We need 16,000 wheel centres a year for a toy car that pupils assemble by hand, pushing each one onto its axle with no more than 150 N. Taking the axle's end as datum, flush with the wheel's outer face, the axle is knurled to 1.7 mm for the first 4 mm, then steps at 45 degrees to plain 2 mm wire, and the axle's bearing block begins 13 mm in, where the wheel should leave 0.6 mm of play. A rubber tyre, 3 mm wide with a 16.4 mm bore, must sit about 5% stretched with its middle 2 mm in from the face, and the wheel bears 30 N on the floor and passes on up to 5 mN m.

A hand press fit on a knurl needs a plastic that yields without cracking, so I mould the hub in PP.

The bore is 1.61 mm, 0.09 mm under the knurl, and grips over about 3.7 mm. A cone at its inner end seats on the axle's step when the axle is flush with the face. Behind it a free 2.1 mm bore runs through a 4.2 mm boss, which lines the hub up before the press begins. The boss is 8.4 mm long and so ends 0.6 mm from the block.

The tyre's seat is 17.2 mm across, which stretches the tyre by 4.9%, and 2 mm wide. Its sides slope out to 18.2 mm rims that keep the tyre on. Two slides form this groove.

A dish of 13.5 mm, 2.2 mm deep, leaves a 1.8 mm web and about as much under the groove, so the 4 mm wide wheel cools evenly.

The model, in OpenSCAD:

```openscad
// Hub. Axis z, the dished face toward +z. The origin is in the middle of the wheel's 4 mm width, so the brief's datum, the outer face, is at z = 2. The cone in its bore seats on the axle's step when the axle's end is flush.

$fn = 96;

draft = 1;  // moulded walls
lead_in = 0.3;
root_r = 0.5;  // inside corners of mouldings
width = 86;  // over the hubs, and the axles' length
tyre_w = 3;
hub_d = 18.2;
hub_w = 4;
groove_d = 17.2;  // the tyre's seat
groove_w = 2;
dish_d = 13.5;
dish_depth = 2.2;
boss_d = 4.2;
end_play = 1.2;  // between the hubs' bosses and the blocks, with both wheels pressed home
axle_d = 2;
journal_d = 1.7;  // stepped ends, over their knurls: they pass gear and bearings freely, and the step stops the wheel
journal_l = 4;
point = 0.2;
hub_bore = journal_d - 0.09;  // a press fit by hand
hub_guide = axle_d + 0.1;  // the boss's free bore behind it
block_w = 22;
block_y = 18.5;  // from the middle of the car
bearing_out = 0.5;
thrust_y = block_y + block_w / 2 + bearing_out;
boss_back = width / 2 - hub_w - thrust_y - end_play / 2;  // the boss reaches from the wheel to the block
edge_r = 0.25;  // outer edges of the face

function lean(height, angle) = height * tan(angle);

face = hub_w / 2;
floor = hub_w / 2 - dish_depth;
back = -hub_w / 2 - boss_back;
slope = lean(dish_depth, 3 * draft);
bore = hub_bore / 2;
guide = hub_guide / 2;
step = face - journal_l + journal_d / 2;
mouth = guide + lean(boss_back, draft / 2);

// The arc of radius r that rounds corner p between its neighbours a and b
function fillet(a, p, b, r, n = $fn / 4) =
    let (
        u = (a - p) / norm(a - p),
        v = (b - p) / norm(b - p),
        half = acos(u * v) / 2,
        centre = p + (u + v) / norm(u + v) * r / sin(half),
        from = p + u * r / tan(half) - centre,
        start = atan2(from.y, from.x),
        sweep = -sign(cross(u, v)) * (180 - 2 * half)
    )
    [for (i = [0 : n]) centre + r * [cos(start + sweep * i / n), sin(start + sweep * i / n)]];

// A polygon of [x, y, corner radius]
module rounded_polygon(corners) {
    count = len(corners);
    xy = [for (c = corners) [c.x, c.y]];
    polygon([
        for (i = [0 : count - 1])
            each corners[i].z > 0
                ? fillet(xy[(i + count - 1) % count], xy[i], xy[(i + 1) % count], corners[i].z)
                : [xy[i]]
    ]);
}

module section() {
    rounded_polygon([
        // bore
        [bore + point, face, 0],
        [bore, face - point, 0],
        [bore, step - bore, 0],
        [guide, step - guide, 0],
        [mouth, back + lead_in, 0],
        [mouth + lead_in, back, 0],
        // boss behind the wheel
        [boss_d / 2, back, 0],
        [boss_d / 2 + lean(boss_back, draft), -face, 2 * root_r],
        // rim and groove
        [hub_d / 2, -face, 0],
        [hub_d / 2, -tyre_w / 2, 0],
        [groove_d / 2, -groove_w / 2, 0],
        [groove_d / 2, groove_w / 2, 0],
        [hub_d / 2, tyre_w / 2, 0],
        [hub_d / 2, face, edge_r],
        // dish
        [dish_d / 2, face, edge_r],
        [dish_d / 2 - slope, floor, root_r],
        [boss_d / 2 + slope, floor, root_r],
        [boss_d / 2, face, edge_r]
    ]);
}

module hub() {
    rotate_extrude() section();
}

hub();
```
